A hydraulic valve carries its type, ratings and port diagram on top of its iron body, where the fitter reads them.

- The top face is flat, 69 x 45 mm, with a 0.4 mm chamfer at both short ends. Nothing may stand out past that outline.
- Measured from the middle of the face, M5 socket screws sit in 9.5 mm counterbores at (-21.5, ±15.5) and (19, ±16.25). They must go in and out with the plate fitted.
- Two M2.5 pan-head screws, heads 5 mm across, hold it at (11.5, ±16.25).
- Oil mist, coolant and wiping; it must stay legible.
- 50,000 a year.

A flat sheet is enough, since it carries no load. I choose 5052-H32 aluminium, 0.61 mm thick, which resists coolant. One stroke of a compound die pierces and blanks it.

A blank plate would tell the fitter nothing, and ink on bare aluminium would soon be wiped off. Before blanking, the sheet is therefore anodised 10 µm thick, and the type, ratings and port diagram are printed into the open pores and sealed there, so that oil, coolant and wiping don't take them off. The cut edges stay bare, which this alloy stands. The print adds no height, so the model shows the plate blank; the artwork for the type, ratings and port diagram must still be drawn.

At 68.5 x 44.5 mm it stays 0.25 mm inside the body's outline all round, so if it is held square, a shift of 0.2 mm in the screw holes doesn't make it overhang. The four large holes match the 9.5 mm counterbores and let the mounting screws pass. The two small ones are 2.9 mm, which gives the M2.5 screws 0.4 mm of play. These screws are 32.5 mm apart, so the plate can also turn by 0.4 / 32.5 = 0.0123 rad. That swings the corners 45.75 mm away by 0.56 mm, about 0.3 mm past the body's long side. Two 9.4 mm pegs, put through the large holes at (-21.5, 15.5) and (19, -16.25) into their counterbores, therefore hold it square while its screws are tightened, and are then drawn out. They are an assembly tool, so the model doesn't include them. They leave 0.1 mm of play either way at holes 51.5 mm apart, so the plate can turn by only 0.2 / 51.5 = 0.0039 rad. That swings the corners, at most 35.5 mm along from the pegs' midpoint, by 0.14 mm, and even with a shift of 0.1 mm on top they stay within the 0.25 mm.

The narrowest webs are 1.25 mm, between a large hole and the long edge, and 1.3 mm, between a large and a small hole. Both are twice the sheet's thickness, so they survive piercing. Corners have a radius of 0.5 mm.

The model, in build123d:

```python
"""Nameplate, blanked from sheet that is already anodised, printed and sealed."""

from build123d import *

BOLTS = [(-21.5, 15.5), (19, 16.25), (19, -16.25), (-21.5, -15.5)]  # ISO 4401-03
COUNTERBORE_D = 9.5  # 9.4 pegs in two opposite holes hold the plate square while it is screwed on
NAMEPLATE_L, NAMEPLATE_W, NAMEPLATE_T, NAMEPLATE_R, NAMEPLATE_HOLE_D = 68.5, 44.5, 0.61, 0.5, 2.9
NAMEPLATE_SCREWS = [(11.5, 16.25), (11.5, -16.25)]

with BuildPart() as plate:
    with BuildSketch():
        RectangleRounded(NAMEPLATE_L, NAMEPLATE_W, NAMEPLATE_R)
        with Locations(BOLTS):
            Circle(COUNTERBORE_D / 2, mode=Mode.SUBTRACT)
        with Locations(NAMEPLATE_SCREWS):
            Circle(NAMEPLATE_HOLE_D / 2, mode=Mode.SUBTRACT)
    extrude(amount=NAMEPLATE_T)

result = plate.part
```
